- Drives the output gear of a steering servo. It runs loose on a Ø1.5 mm steel pin.
- All heights in mm from the gear deck. Below it on the same pin an acetal gear ends at 3.8 with a Ø3.77 pinion; above, the cover's socket starts at 10.3.
- Input, 4 : 1: nylon pinion, 9 teeth, module 0.3, 28°, Ø3.46 tips, centres 6.75, at 3.55 to 6.55.
- Output, 2.33 : 1: nylon wheel, 21 teeth, module 0.5, 27°, Ø11.3 tips, centres 7.6, at 6.5 to 10.2.
- Walls and a bearing boss limit its wheel to Ø11.5.
- Stall at 6 V: 28 N in, 58 N out, 0.15 N m.
- Yearly: 200,000 pieces, used in damp and cold.

Both neighbours are nylon, so I choose glass-filled PBT: unlike them, strong, and hardly swollen by damp where the wheel has 0.15 mm of room at its rim.

The input ratio gives a 36-tooth wheel, 11.2 mm across. I make it 2.4 mm wide, and the estimated root stress is 81 MPa against the 135 that PBT bears. It ends at 6.25, since the output wheel passes over it from 6.5.

The pinion has 9 teeth of module 0.5 and is 4 mm long, so it overlaps the 3.7 mm output wheel at both faces. A profile shift thickens its teeth, and the tips come to 5.74 mm.

The bore runs the full 6.4 mm with 0.05 mm of play, which keeps the gear upright although its two loads act at different heights. It rests on the acetal pinion's end. The three gate pockets lie outside that face, from 2.05 mm radius outward.

The part in build123d (millimetres):

```python
"""Third gear. Its underside is at z = 0, which is 3.85 above the gear deck."""

import math
from collections import namedtuple
from build123d import *

DRAFT = 0.6
Stage = namedtuple("Stage", "module pressure pinion wheel centres shift pinion_tip wheel_tip backlash")
STAGES = [
    Stage(0.3, 25, 7, 35, 6.3, 0.4, 2.85, 10.9, 0.03),  # 2.7 N, 23 and 24 MPa; module 0.3 is the finest hob
    Stage(0.3, 28, 10, 36, 6.75, 0.45, 3.77, 10.85, 0.045),  # 8 N, 28 and 56 MPa
    Stage(0.3, 28, 9, 36, 6.75, 0.45, 3.46, 11.2, 0.035),  # 28 N, 63 and 81 MPa
    Stage(0.5, 27, 9, 21, 7.6, 0.35, 5.74, 11.3, 0.05),  # 58 N, 63 and 69 MPa
]
BACKLASH = 0.015  # off the teeth of each pinion; its wheel gives the rest of the stage's backlash, most where it is of nylon and swells
PIN_PLAY = 0.05
END_PLAY, WHEEL_GAP = 0.05, 0.3  # at each thrust face, and between wheels that overlap: half of the gap is left when they float together
MIDDLE_PIN_D = 1.5
FIRST_Z = 18.3
FIRST_HUB_H = 1.75
SECOND_Z, SECOND_FACE = FIRST_Z + FIRST_HUB_H + WHEEL_GAP, 1.3
THIRD_Z, THIRD_FACE = SECOND_Z + SECOND_FACE + WHEEL_GAP, 2.4
OUTPUT_Z, OUTPUT_FACE = THIRD_Z + THIRD_FACE + WHEEL_GAP - END_PLAY, 3.7
THIRD_H = OUTPUT_Z + OUTPUT_FACE + END_PLAY - THIRD_Z
GATE_R = 2.7
GATE_POCKET_D = 1.3
GATE_POCKET_H = 0.12
LEAD_IN = 0.3
UP = (Align.CENTER, Align.CENTER, Align.MIN)


def lean(height, angle=DRAFT):
    """How far a drafted wall leans over that height."""
    return height * math.tan(math.radians(angle))


def level(z):
    return Plane.XY.offset(z)


def socket(diameter, depth, lead_in=LEAD_IN, angle=30):
    """A hole that goes up from z = 0, with a lead-in at its mouth."""
    with BuildPart() as hole:
        Cylinder(diameter / 2, depth, align=UP)
        Cone(diameter / 2 + lean(lead_in, angle), diameter / 2, lead_in, align=UP)
    return hole.part


def polar(radius, angle):
    return radius * math.cos(angle), radius * math.sin(angle)


def involute(angle):
    return math.tan(angle) - angle


def involute_gear(stage, teeth, shift, thinning, tip, mating_tip, turn):
    """A spur gear's section with fully round roots below the mating tips' reach; one tooth points at the angle turn."""
    pressure, pitch = math.radians(stage.pressure), 2 * math.pi / teeth
    base = stage.module * teeth / 2 * math.cos(pressure)
    foot = stage.centres - mating_tip / 2
    start = max(base, foot)

    def half_tooth(r):
        thickness = math.pi / 2 + 2 * shift * math.tan(pressure) - thinning / stage.module
        return thickness / teeth + involute(pressure) - involute(math.acos(min(base / r, 1)))

    flank = [start + (tip / 2 - start) * (k / 4) ** 1.5 for k in range(5)]
    edges = []
    for middle in (math.radians(turn) + k * pitch for k in range(teeth)):
        for side in (-1, 1):
            edges.append(Edge.make_spline([polar(r, middle + side * half_tooth(r)) for r in flank]))
            if foot < base:
                edges.append(Edge.make_line(*(polar(r, middle + side * half_tooth(base)) for r in (foot, base))))
        edges.append(Edge.make_three_point_arc(*(polar(tip / 2, middle + side * half_tooth(tip / 2)) for side in (-1, 0, 1))))
        root_from, root_to = middle + half_tooth(start), middle + pitch - half_tooth(start)
        edges.append(Edge.make_tangent_arc(polar(foot, root_from), polar(-1, root_from - math.acos(base / start)), polar(foot, root_to)))
    section = Face(Wire(edges))
    return section if section.normal_at().Z > 0 else -section


def pinion(stage, toward):
    """A stage's pinion, with a gap facing its wheel."""
    return involute_gear(stage, stage.pinion, stage.shift, BACKLASH, stage.pinion_tip, stage.wheel_tip, toward + 180 / stage.pinion)


def wheel(stage, toward):
    """A stage's wheel, with a tooth pointing at its pinion; its shift takes up what the centres leave."""
    pressure, teeth = math.radians(stage.pressure), stage.pinion + stage.wheel
    working = math.acos(stage.module * teeth / 2 * math.cos(pressure) / stage.centres)
    shift = (involute(working) - involute(pressure)) * teeth / 2 / math.tan(pressure) - stage.shift
    return involute_gear(stage, stage.wheel, shift, stage.backlash - BACKLASH, stage.wheel_tip, stage.pinion_tip, toward)


def gate_ring(radius, first, apart):
    """Three gates under a gear; their flows meet halfway between them."""
    return [polar(radius, math.radians(first + k * apart)) for k in (-1, 0, 1)]


GEAR_GATES = gate_ring(GATE_R, 0, 120)


def gate_pockets(gates):
    with BuildPart() as pockets:
        with Locations(gates):
            Cone(GATE_POCKET_D / 2, GATE_POCKET_D / 2 - GATE_POCKET_H, GATE_POCKET_H, align=UP)
    return pockets.part


with BuildPart() as gear:
    extrude(wheel(STAGES[2], 180), THIRD_FACE)
    extrude(level(THIRD_FACE) * pinion(STAGES[3], 0), THIRD_H - THIRD_FACE)
    add(socket(MIDDLE_PIN_D + PIN_PLAY, THIRD_H), mode=Mode.SUBTRACT)
    add(gate_pockets(GEAR_GATES), mode=Mode.SUBTRACT)

result = gear.part
```
